- Grips the heel of a riding boot and carries a spur's wheel and harness. Datum: outside of the heel on the centreline, x forward, z up.
- Boot: inside opening 70 to 85 mm across the heel curve; smooth contact.
- Behind: a collar with a flat 18 mm seat at x = −0.5. A 6.9 mm square tenon runs along the x axis, is brazed in, and ends flush inside, its rim spread to 7.8 mm.
- Arm ends: a ring of 3.5 mm wire, 23.5 mm outside, passes upright through each at x = 97, y = ±51.
- Above the heel: two rings of 2.5 mm wire, 15.5 mm outside, at y = ±6, z = 15.
- Loads: 150 N on each arm ring, forward and 35° inward; 75 N on each upper ring; 8.1 N·m sideways at the seat.
- Traditional leaf and rope ornament outside, silver-coloured. Rain and sweat.
- 200 a year.

The arm rings bend the U most at the heel: 123 N × 50.7 mm + 86 N × 94 mm = 14.3 N·m. I make it 20.6 mm high and 6 mm thick there, which gives 121 MPa with the brazed tenon filling its hole. Height and wall taper forward with the bending, to about 4 mm thick at the arm ends.

Phosphor bronze, investment cast and silver-plated, brings the ornament with the casting. The cuts are 0.5 mm deep on the arms and run out to 0.2 mm round the heel, where the die's side blocks draw at a slant. The engraved arms reach about 130 MPa, close to first yield, so the cuts go no deeper.

The opening is 76 mm, with 2 mm rounds on the inside edges. Each arm ends in an 8 mm barrel. Its upright 5 mm hole lets the curved 3.5 mm wire through, and countersinks ease the mouths. Two cast eyes of 4 mm section take the upper rings. A flat pad meets the collar, and the 7 mm square hole is broached.

The model, in FreeCAD:

```python
"""Heel band."""

import FreeCAD as App
import Part
from FreeCAD import Vector
from math import cos, hypot, radians, sin, sqrt, tan

HEEL_R, SPLAY = 43, 7  # the arms spread forward
INSIDE_R, INSIDE_SPLAY, HEEL_T = 38.4, 8, 6  # a 76 mm opening for the boot; the wall grows toward the heel, where the harness bends it most
BAND_EDGE = ((0, 10.3), (45, 7.6), (86, 3.3))  # x and half height, along one arc
BAND_ROUND, INSIDE_ROUND = 0.8, 2
SEAT_D, SEAT_X, SEAT_T = 18, -0.5, 2.5  # flat seat for the collar
EYE_R, EYE_WIRE, EYE_AT = 5.2, 4, (2.7, 6, 15)
LEAF_AT, LEAF_R, LEAF_HIGH, LEAF_SUNK, LEAF_DRAFT, STALK_R = 39, 4.9, 3, 1.75, 9, 2.6
MIDRIB, LEAF_VEIN_L, LEAF_VEIN_AT, LEAF_VEIN_PITCH, LEAF_VEIN_SLANT = (8, 0.8), 5, 2.7, 2, 50
FLOWER_AT, FLOWER_R, FLOWER_OUT, FLOWER_HIGH = 49, 4.5, 0.9, 4.3
PETALS, PETAL_CUT, PETAL_CUT_AT, FLOWER_EYE_D = 8, (2.2, 0.5), 2.6, 1.8
BARREL_D, BARREL_OUT, BARREL_AT, BARREL_L = 8, 0.7, 50.5, 15
NOTCHES, NOTCH_PITCH, NOTCH_D = 4, 28, 1
RING_HOLE_AT, RING_HOLE_D, RING_SINK_D = 60, 5, 6
CUT_W, VEIN_W, CUT_DEEP, RIM_W = 0.6, 0.4, 0.5, 2.2
HEEL_CUT_DEEP = 0.2  # the cuts run out shallow round the heel, where the side blocks of the wax die leave them at a slant
RIM_LINE, ROPE = (15, 96), (34, 74)
ROPE_W, ROPE_PITCH, ROPE_SLANT, STRANDS, STRAND = 3.2, 2, 55, 17, (3.1, 1.2)
HEEL_LEAF = dict(rib=((16, 4.3), (27, 1.9), (40, 0.1)), tip=((40.2, -0.1), (38.8, 3), (33.5, 4.9)), veins=range(17, 32, 4), lean=4.5)
TOE_LEAF = dict(rib=((96, 1.6), (83, 1.1), (69.5, 0.1)), tip=((69, -0.1), (70.8, 2.4), (76, 4.7)), veins=range(77, 94, 2), lean=-3)
BARBS, BARB_L, BARB_DROP = range(21, 33, 3), 0.6, 0.7  # short cuts along the heel leaf's rib
TENON = 7
PEEN_D = 7.8
HEEL_ARC = HEEL_R * radians(90 - SPLAY)
ORIGIN, X, Y, Z = Vector(0, 0, 0), Vector(1, 0, 0), Vector(0, 1, 0), Vector(0, 0, 1)
THROUGH_ARM = Vector(0, -2 * HEEL_R, 0)
NEAR_ARM = App.Placement(
    Vector(HEEL_R * (1 - sin(radians(SPLAY))), -HEEL_R * cos(radians(SPLAY)), 0),
    App.Rotation(Z, -SPLAY).multiply(App.Rotation(X, 90)),  # x along the arm, z out of it
)
RING_HOLE = NEAR_ARM.multVec(Vector(RING_HOLE_AT, 0, BARREL_OUT))


def outline(*pieces):
    """The flat face inside a chain of lines (two points) and arcs (three points)."""
    edges = [(Part.Arc if len(p) == 3 else Part.LineSegment)(*p).toShape() for p in pieces]
    return Part.Face(Part.Wire(edges))


def slot(length, width, angle=0):
    """A flat slot, centred on the origin."""
    x, r = (length - width) / 2, width / 2
    a, b, c, d = Vector(-x, -r, 0), Vector(x, -r, 0), Vector(x, r, 0), Vector(-x, r, 0)
    face = outline((a, b), (b, Vector(x + r, 0, 0), c), (c, d), (d, Vector(-x - r, 0, 0), a))
    return face.rotated(ORIGIN, Z, angle)


def arc_through(points):
    """The arc through three flat points."""
    return Part.Arc(*[Vector(x, 0, z) for x, z in points]).toShape()


def point_along(arc, t):
    """The point at the fraction t of an arc."""
    return arc.valueAt(arc.FirstParameter + t * (arc.LastParameter - arc.FirstParameter))


EDGE_ARC = arc_through(BAND_EDGE)


def on_band(s):
    """The point of the near arm's outside, s from the heel."""
    if s > HEEL_ARC:
        return NEAR_ARM.multVec(Vector(s - HEEL_ARC, 0, 0))
    return Vector(HEEL_R * (1 - cos(s / HEEL_R)), -HEEL_R * sin(s / HEEL_R), 0)


def rim(x):
    """Height of the line inside the band's plain rim."""
    centre = EDGE_ARC.Curve.Center
    return centre.z + sqrt(EDGE_ARC.Curve.Radius ** 2 - (x - centre.x) ** 2) - RIM_W


def on_side(s, z):
    """A point of the ornament, seen from the side as the wax die's side block sees it."""
    return (on_band(s).x, z)


def border(span, above, below):
    """A strip that follows the rim line, through the near arm."""
    start, end = (on_band(s).x for s in span)
    middle = (start + end) / 2
    upper = [Vector(x, 0, rim(x) + above) for x in (start, middle, end)]
    lower = [Vector(x, 0, rim(x) - below) for x in (end, middle, start)]
    return outline(upper, (upper[2], lower[0]), lower, (lower[2], upper[0])).extrude(THROUGH_ARM)


def graver_cut(points, width):
    """A round-ended cut along the arc through three points, through the near arm."""
    line = arc_through(points)
    centre = line.Curve.Center
    along = [point_along(line, t) for t in (0, 0.5, 1)]
    outer, inner = [[p + (p - centre).normalize() * d for p in along] for d in (width / 2, -width / 2)]
    first = along[0] - line.tangentAt(line.FirstParameter) * (width / 2)
    last = along[2] + line.tangentAt(line.LastParameter) * (width / 2)
    return outline(
        outer,
        (outer[2], last, inner[2]),
        inner[::-1],
        (inner[0], first, outer[0]),
    ).extrude(THROUGH_ARM)


def heel_u(heel, radius, splay=SPLAY):
    """A filled U: the heel curve from x = heel, and two arms that spread forward."""
    a = radians(splay)
    x, y = heel + radius * (1 - sin(a)), radius * cos(a)
    end_x, end_y = x + BARREL_AT * cos(a), y + BARREL_AT * sin(a)
    far_end, far, back, near, near_end = [
        Vector(px, py, -HEEL_R) for px, py in ((end_x, end_y), (x, y), (heel, 0), (x, -y), (end_x, -end_y))
    ]
    return outline((far_end, far), (far, back, near), (near, near_end), (near_end, far_end)).extrude(Z * (2 * HEEL_R))


def leaf_cuts(rib, tip, veins, lean, barbs=()):
    """Rib, tip, veins and barbs of one engraved leaf."""
    def on_rib(s):
        return point_along(arc_through(rib), (s - rib[0][0]) / (rib[2][0] - rib[0][0])).z

    cuts = [graver_cut([on_side(*p) for p in line], CUT_W) for line in (rib, tip)]
    for s in veins:
        low, high = on_rib(s) + CUT_W + VEIN_W, rim(on_band(s + lean).x)
        cuts.append(graver_cut([on_side(s, low), on_side(s + 0.65 * lean, (low + high) / 2), on_side(s + lean, high)], VEIN_W))
    for s in barbs:
        cuts.append(graver_cut([on_side(s - BARB_L * t, on_rib(s) - BARB_DROP * sqrt(t)) for t in (0, 0.5, 1)], VEIN_W))
    return cuts


def engraving():
    """What is sunk into both arms: rim lines, rope borders, and a pair of veined leaves at each end of the panel."""
    strands = [on_band(ROPE[0]).x + ROPE_PITCH * k for k in range(1, STRANDS + 1)]
    strand = slot(*STRAND, ROPE_SLANT).rotated(ORIGIN, X, 90).extrude(THROUGH_ARM)
    sunk = border(ROPE, 0, ROPE_W).cut(
        Part.makeCompound([strand.translated(Vector(x, 0, rim(x) - ROPE_W / 2)) for x in strands])
    )
    sunk = sunk.multiFuse(
        [border(RIM_LINE, CUT_W / 2, CUT_W / 3), *leaf_cuts(**HEEL_LEAF, barbs=BARBS), *leaf_cuts(**TOE_LEAF)]
    )
    sunk = sunk.fuse(sunk.mirror(ORIGIN, Z))
    skin = heel_u(-1, HEEL_R + 1).cut(heel_u(HEEL_CUT_DEEP, HEEL_R - CUT_DEEP))
    near = skin.common(sunk)
    return Part.makeCompound([near, near.mirror(ORIGIN, Y)])


def terminal():
    """Leaf, flower and barrel, in the arm's frame."""
    inward = Vector(-sin(radians(SPLAY)), 0, -cos(radians(SPLAY)))  # the cuts lie along the draw of the wax die

    def sink(faces):
        return Part.makeCompound([f.extrude(inward * CUT_DEEP) for f in faces])

    # leaf
    back_x, back_y = LEAF_AT + LEAF_R * cos(radians(80)), LEAF_R * sin(radians(80))
    slope = (back_y - STALK_R) / (FLOWER_AT - back_x)
    height = LEAF_HIGH + LEAF_SUNK
    draft = height * tan(radians(LEAF_DRAFT))
    tip_x = LEAF_AT - LEAF_R - 1
    sections = []
    for z, inset in ((-LEAF_SUNK, 0), (LEAF_HIGH, draft)):
        stalk_y = STALK_R - inset * hypot(1, slope)
        tip_y = stalk_y + slope * (FLOWER_AT - tip_x)
        corners = [(tip_x, -tip_y), (FLOWER_AT, -stalk_y), (FLOWER_AT, stalk_y), (tip_x, tip_y), (tip_x, -tip_y)]
        sections.append(Part.makePolygon([Vector(x, y, z) for x, y in corners]))
    end = Part.makeLoft(sections, True, True)
    # round its tip
    waste = Part.makeBox(2 * LEAF_R + 1, 4 * LEAF_R, height, Vector(LEAF_AT - 2 * LEAF_R, -2 * LEAF_R, -LEAF_SUNK))
    waste = waste.cut(Part.makeCone(LEAF_R, LEAF_R - draft, height, Vector(LEAF_AT, 0, -LEAF_SUNK)))
    end = end.cut(waste)

    top = Vector(LEAF_AT + LEAF_VEIN_PITCH / 2, 0, LEAF_HIGH)
    veins = [slot(*MIDRIB).translated(top)]
    for side in (1, -1):
        vein = slot(LEAF_VEIN_L, VEIN_W, -side * LEAF_VEIN_SLANT)
        for k in range(4):
            veins.append(vein.translated(top + Vector(LEAF_VEIN_PITCH * (k - 1.5), side * LEAF_VEIN_AT, 0)))
    end = end.cut(sink(veins))

    # flower
    flower = Part.makeSphere(FLOWER_R).rotated(ORIGIN, Y, 90).translated(Vector(FLOWER_AT, 0, FLOWER_OUT))
    flower = flower.cut(
        Part.makeBox(4 * FLOWER_R, 4 * FLOWER_R, FLOWER_R, Vector(FLOWER_AT - 2 * FLOWER_R, -2 * FLOWER_R, FLOWER_HIGH))
    )
    end = end.fuse(flower)
    top = Vector(FLOWER_AT, 0, FLOWER_HIGH)
    petal = slot(*PETAL_CUT).translated(Vector(PETAL_CUT_AT, 0, 0))
    petals = [petal.rotated(ORIGIN, Z, (180 + 360 * k) / PETALS).translated(top) for k in range(PETALS)]
    flower_eye = Part.Face(Part.Wire(Part.makeCircle(FLOWER_EYE_D / 2, top)))
    end = end.cut(sink([flower_eye] + petals))

    # barrel
    barrel = Part.makeCylinder(BARREL_D / 2, BARREL_L, Vector(BARREL_AT, 0, BARREL_OUT), X)
    barrel = barrel.makeFillet(BAND_ROUND, [e for e in barrel.Edges if e.CenterOfMass.x > BARREL_AT + BARREL_L - 1])
    notch = (
        Part.makeCylinder(NOTCH_D / 2, BARREL_D, Vector(0, 0, -BARREL_D / 2))
        .rotated(ORIGIN, Y, -60)
        .translated(Vector(BARREL_AT + BARREL_L, 0, BARREL_OUT + (BARREL_D - BAND_ROUND) / 2))
    )
    for k in range(NOTCHES):
        barrel = barrel.cut(notch.rotated(Vector(0, 0, BARREL_OUT), X, NOTCH_PITCH * (k - (NOTCHES - 1) / 2)))
    return end.fuse(barrel)


def plain_band():
    """The casting before its engraving and holes."""
    upper = [Vector(x, 2 * HEEL_R, rim(x) + RIM_W) for x in (-1, BAND_EDGE[1][0], BAND_EDGE[2][0])]
    lower = [Vector(p.x, p.y, -p.z) for p in reversed(upper)]
    side_view = outline(upper, (upper[2], lower[0]), lower, (lower[2], upper[0])).extrude(Vector(0, -4 * HEEL_R, 0))
    band = heel_u(0, HEEL_R).cut(heel_u(HEEL_T, INSIDE_R, INSIDE_SPLAY)).common(side_view)

    core = heel_u(1, HEEL_R - 1)

    def rims(inside):
        return [
            e for e in band.Edges
            if e.Length > 2 * BAND_EDGE[0][1] + 1 and core.isInside(point_along(e, 0.5), 1e-6, False) == inside
        ]

    band = band.makeFillet(INSIDE_ROUND, rims(True))
    band = band.makeFillet(BAND_ROUND, rims(False))

    end = terminal()
    end.Placement = NEAR_ARM
    end = Part.makeCompound([end])
    band = band.fuse(end).fuse(end.mirror(ORIGIN, Y))
    band = band.fuse(Part.makeCylinder(SEAT_D / 2, SEAT_T, Vector(SEAT_X, 0, 0), X))
    eye = Part.makeTorus(EYE_R, EYE_WIRE / 2).rotated(ORIGIN, Y, 90)
    for side in (1, -1):
        band = band.fuse(eye.translated(Vector(EYE_AT[0], side * EYE_AT[1], EYE_AT[2])))
    return band


band = plain_band()

# ring holes, countersunk at 90 degrees from both ends
neck = (BARREL_D - RING_SINK_D + RING_HOLE_D) / 2
sink_r = (RING_SINK_D + BARREL_D) / 2
profile = [
    Vector(0, 0, -BARREL_D),
    Vector(sink_r, 0, -BARREL_D),
    Vector(RING_HOLE_D / 2, 0, -neck),
    Vector(RING_HOLE_D / 2, 0, neck),
    Vector(sink_r, 0, BARREL_D),
    Vector(0, 0, BARREL_D),
]
ring_hole = Part.Face(Part.makePolygon(profile + profile[:1])).revolve(ORIGIN, Z, 360)
for side in (1, -1):
    band = band.cut(ring_hole.translated(Vector(RING_HOLE.x, side * RING_HOLE.y, 0)))

# square hole for the tenon, opened inside for its peened end
band = band.cut(Part.makeBox(3 * HEEL_T, TENON, TENON, Vector(-HEEL_T / 2, -TENON / 2, -TENON / 2)))
band = band.cut(Part.makeCone(0, PEEN_D, PEEN_D, Vector(HEEL_T - PEEN_D / 2, 0, 0), X))

band = band.cut(engraving())

result = band
Part.show(result)
```
